Above a robot's elbow we want a deck for the air set, with free area for tube ties and later fittings, at least 180 × 120 mm. The elbow swings quickly, so the deck mustn't flutter.

In plan, x is forward and y to the left of the elbow's centre. A bracket supports the deck from below between x −15 and 58, from y 0 to 42, and has M4 threads at x −3 and 46, y 30. The regulator, 195 g, stands on a foot with two M4 screws at x −21 and 7, y 50. The pressure switch, 70 g, has its two at x 64 and 84, y 50. The elbow's top is 13 mm below the deck's underside. Ahead of x 69 the forearm rolls beneath the deck, and at x 118 its covers pass within 5 mm of the underside. Oily hands and wiping are normal. Quantity: 400 a year.

The deck overhangs its bracket by 77 mm at the rear, and that is where it would flutter. A lip bent down along the left edge, from x −92 to 30, stiffens it. The lip reaches 12 mm below the sheet, which just clears the elbow.

I use 2 mm 304 stainless, laser cut, bent and tumbled. It can be wiped and needs no paint to chip under the tube ties. The deck measures 210 mm along x and 133 mm across, and 141 mm at the front, where it runs on flat under the switch.

A notch 4 mm wide separates the bent edge from the flat one, so the sheet doesn't tear at the bend's end. The inner bend radius equals the thickness. Six 4.5 mm holes take the bracket, regulator and switch.

The tube ties hold to four pairs of 6 × 3 mm slots along the right edge, at y −45 and −55. Without them a tie would have nothing to hold to: all six holes are taken, and stick-on bases let go of oily steel. The foremost slots end at x 63, so no tie hangs under the deck where the forearm rolls.

The outer corners are rounded to 5 mm, the lip's lower corners too. Tumbling only blunts the edges, and on a swinging arm a square corner can cut a hand.

The model, in FreeCAD:

```python
"""Accessory plate."""

import FreeCAD as App
import Part
from FreeCAD import Vector
from math import radians, sin

X, Y, Z = Vector(1, 0, 0), Vector(0, 1, 0), Vector(0, 0, 1)
CLEARANCE = {3: 3.4, 4: 4.5, 5: 5.5, 6: 6.6}

SHEET_BEND = 2
ACCESSORY_THICK = 2
ACCESSORY_LIP, ACCESSORY_EDGE, CORNER = 14, 68, 5  # the corners that a hand can meet are rounded
ACCESSORY = [(-92, -65, CORNER), (118, -65, CORNER), (118, 76, CORNER), (34, 76, CORNER), (34, 58), (30, 58), (30, 64), (-92, 64)]
# Pairs of slots for tube ties, all behind the forearm's sweep
TIE_SLOT, TIE_SLOTS = (6, 3), [(x, y) for x in (-60, -20, 20, 60) for y in (-45, -55)]
ACCESSORY_BOLTS = [(-3, 30), (46, 30)]
REGULATOR = Vector(-7, 83, 148)
SWITCH = Vector(74, 78, 169)
REGULATOR_BOLTS = [(REGULATOR.x + s * 14, 50) for s in (-1, 1)]
SWITCH_BOLTS = [(SWITCH.x + s * 10, 50) for s in (-1, 1)]


def slot(x, y, length, width, depth):
    """A slot along X, centred on (x, y), from z = 0 up."""
    r = width / 2
    a, b = x - length / 2 + r, x + length / 2 - r
    edges = [
        Part.LineSegment(Vector(a, y - r, 0), Vector(b, y - r, 0)).toShape(),
        Part.Arc(Vector(b, y - r, 0), Vector(b + r, y, 0), Vector(b, y + r, 0)).toShape(),
        Part.LineSegment(Vector(b, y + r, 0), Vector(a, y + r, 0)).toShape(),
        Part.Arc(Vector(a, y + r, 0), Vector(a - r, y, 0), Vector(a, y - r, 0)).toShape(),
    ]
    return Part.Face(Part.Wire(edges)).extrude(Z * depth)


t, r, (start, _), (end, y) = ACCESSORY_THICK, SHEET_BEND, ACCESSORY[-1], ACCESSORY[-2]

points = [Vector(p[0], p[1], 0) for p in ACCESSORY]
plate = Part.Face(Part.makePolygon(points + points[:1])).extrude(Z * t)
rounded = [Vector(p[0], p[1], t / 2) for p in ACCESSORY if len(p) > 2]
plate = plate.makeFillet(CORNER, [e for e in plate.Edges if any((e.CenterOfMass - p).Length < 0.01 for p in rounded)])

# Both arcs of the bend share one centre
bend_y, bend_z, diagonal = ACCESSORY_EDGE - t - r, -r, sin(radians(45))
lip = [
    Vector(start, y - 1, 0),
    Vector(start, bend_y, 0),
    Vector(start, ACCESSORY_EDGE - t, bend_z),
    Vector(start, ACCESSORY_EDGE - t, t - ACCESSORY_LIP),
    Vector(start, ACCESSORY_EDGE, t - ACCESSORY_LIP),
    Vector(start, ACCESSORY_EDGE, bend_z),
    Vector(start, bend_y, t),
    Vector(start, y - 1, t),
]
inner = Vector(start, bend_y + r * diagonal, bend_z + r * diagonal)
outer = Vector(start, bend_y + (r + t) * diagonal, bend_z + (r + t) * diagonal)
profile = Part.Wire([
    Part.LineSegment(lip[0], lip[1]).toShape(),
    Part.Arc(lip[1], inner, lip[2]).toShape(),
    Part.LineSegment(lip[2], lip[3]).toShape(),
    Part.LineSegment(lip[3], lip[4]).toShape(),
    Part.LineSegment(lip[4], lip[5]).toShape(),
    Part.Arc(lip[5], outer, lip[6]).toShape(),
    Part.LineSegment(lip[6], lip[7]).toShape(),
    Part.LineSegment(lip[7], lip[0]).toShape(),
])
plate = plate.fuse(Part.Face(profile).extrude(X * (end - start))).removeSplitter()

# The lip's lower corners
plate = plate.makeFillet(
    CORNER,
    [e for e in plate.Edges if abs(e.CenterOfMass.z - (t - ACCESSORY_LIP)) < 0.01 and abs(e.Length - t) < 0.01],
)

tools = [slot(u, v, *TIE_SLOT, t) for u, v in TIE_SLOTS]
for u, v in ACCESSORY_BOLTS + REGULATOR_BOLTS + SWITCH_BOLTS:
    tools.append(Part.makeCylinder(CLEARANCE[4] / 2, t + 2, Vector(u, v, -1)))
plate = plate.cut(tools)

result = plate
Part.show(result)
```
